We need a piece to take the knocks at the robot's lower rear edge and close the body under the rear panel. Measure from the floor under the rear axle. The panel's lower edge is 68.5 mm up, about 185 mm wide, with 12 mm corner radii. The shell above ends 87 mm up and is 190.6 mm wide there, with its rear edge 42 mm behind the axle.

Below turns a foam roller, 46 mm across and 188 long, with its axis 21.5 mm behind the axle and 41.5 up; don't touch it. To hold on to, there are two lugs on the inner box, 85.5 mm either side of the middle and 82.5 up, facing rearward 24.5 mm behind the axle. The panel's screw bosses end 2.5 mm behind them, and their 2.9 mm screws pass through that gap. It sees sun, chlorine and knocks at 0.2 m/s, though not from flat walls: the tracks on either side, 212 mm apart, reach 56 mm behind the axle and meet those first. 40,000 a year.

The piece has to fill the frame between panel, shell and roller, so it becomes a U-shaped band with a 2.5 mm wall, injection moulded in ASA for the sun. Across the rear it is a strip from 56 to 68.2 mm up, which leaves 0.3 mm under the panel. Its ends rise beside the panel to the shell.

The lower edge climbs from 56 mm at the rear to 66 mm further forward. That follows the roller and clears it by 0.8 mm at the closest place.

It needs no screws of its own. Two ears, 2.5 mm thick with 3.3 mm holes, fill the gap between the box's lugs and the panel's bosses, so the panel's lower screws clamp them. Each ear grows out of its side wall, which carries the knocks to it. The band ends 43.6 mm behind the axle, 12.4 mm short of the tracks, so only something that fits between them can knock it. The mould opens to the rear, and its cavity half reaches through the panel's opening to form the ears. A web behind each ear, which adds less than 0.5 mm to the side wall, gives that half its draft.

The model, in FreeCAD:

```python
"""Bumper."""

import math
import FreeCAD as App
import Part
from FreeCAD import Vector

WALL = 2.5
SKIN = 3
BACK = Vector(0, -1, 0)
SIDES = (1, -1)
SHOULDER_REAR, SHOULDER_FOOT, SHOULDER_TOP, SHOULDER_HALF, SHOULDER_LEAN = -42, 87, 194.5, 95.3, 1.7
EAR_Y = -24.5
PANEL_FOOT = 68.5
BUMPER_FOOT = 56
PANEL_SCREWS = [(side * 85.5, z) for side in SIDES for z in (143, 82.5)]


def slope(degrees):
    return math.tan(math.radians(degrees))


def prism(points, way):
    """A polygon extruded along way."""
    return Part.Face(Part.makePolygon(points + points[:1])).extrude(way)


def both_sides(solid):
    return [solid, solid.mirror(Vector(0, 0, 0), Vector(1, 0, 0))]


def shoulder_half(z):
    return SHOULDER_HALF - (z - SHOULDER_FOOT) * slope(SHOULDER_LEAN)


def shoulder_section(y, less, foot, foot_r):
    """The rear view of the shell's rear part, the shoulder, down to foot: less a wall at top and sides."""
    top = SHOULDER_TOP - less
    top_x = shoulder_half(top) - less
    # centre of the right foot corner's arc
    x = shoulder_half(foot) - less - foot_r / slope((90 - SHOULDER_LEAN) / 2)
    z = foot + foot_r

    def on_arc(side, degrees):
        a = math.radians(degrees)
        return Vector(side * (x + foot_r * math.cos(a)), y, z + foot_r * math.sin(a))

    middle = (SHOULDER_LEAN - 90) / 2
    right_foot, right_mid, right_side = [on_arc(1, a) for a in (-90, middle, SHOULDER_LEAN)]
    left_foot, left_mid, left_side = [on_arc(-1, a) for a in (-90, middle, SHOULDER_LEAN)]
    right_top, left_top = Vector(top_x, y, top), Vector(-top_x, y, top)
    return Part.Wire([
        Part.Arc(right_foot, right_mid, right_side).toShape(),
        Part.makeLine(right_side, right_top),
        Part.makeLine(right_top, left_top),
        Part.makeLine(left_top, left_side),
        Part.Arc(left_side, left_mid, left_foot).toShape(),
        Part.makeLine(left_foot, right_foot),
    ])


def bumper_band(wall=0.0):
    rear = SHOULDER_REAR - 1.6 + wall
    half = [(SHOULDER_HALF - less - wall, y) for y, less in ((rear, 2.2 - wall / 1.7), (rear + 2 - wall / 2, 0.3), (-20 + wall, 0))]
    points = [Vector(x, y, 42) for x, y in half] + [Vector(-x, y, 42) for x, y in reversed(half)]
    return prism(points, Vector(0, 0, 60))


bumper = bumper_band().cut(bumper_band(WALL))
side_view = [(-50, BUMPER_FOOT), (-41, BUMPER_FOOT), (-30, 66), (-19, 67), (-19, SHOULDER_FOOT - 0.4), (-50, SHOULDER_FOOT)]
bumper = bumper.common(prism([Vector(-100, y, z) for y, z in side_view], Vector(200, 0, 0)))
shoulder = Part.makeLoft([shoulder_section(y, SKIN + less, PANEL_FOOT - 0.3 + less, 12.3) for y, less in ((-46, 0), (-39, 0.1))], True, True)
bumper = bumper.cut(shoulder).removeSplitter()

# ears that the panel's lower screws clamp
screws = [(x, z) for x, z in PANEL_SCREWS if z < 100]
ears = [Part.makeBox(13, WALL, 7.6, Vector(x + math.copysign(1.8, x) - 13 / 2, EAR_Y - WALL, z - 3.8)) for x, z in screws]
rib = [(SHOULDER_HALF - 3.1, EAR_Y), (SHOULDER_HALF - 2.9, -42), (SHOULDER_HALF - 1.4, -42), (SHOULDER_HALF - 1.4, EAR_Y)]
ears += both_sides(prism([Vector(x, y, PANEL_SCREWS[1][1] - 3.8) for x, y in rib], Vector(0, 0, 7.6)))
bumper = bumper.multiFuse(ears).removeSplitter()
for x, z in screws:
    bumper = bumper.cut(Part.makeCylinder(3.3 / 2, 3, Vector(x, EAR_Y, z), BACK))

result = bumper.removeSplitter()
Part.show(result)
```
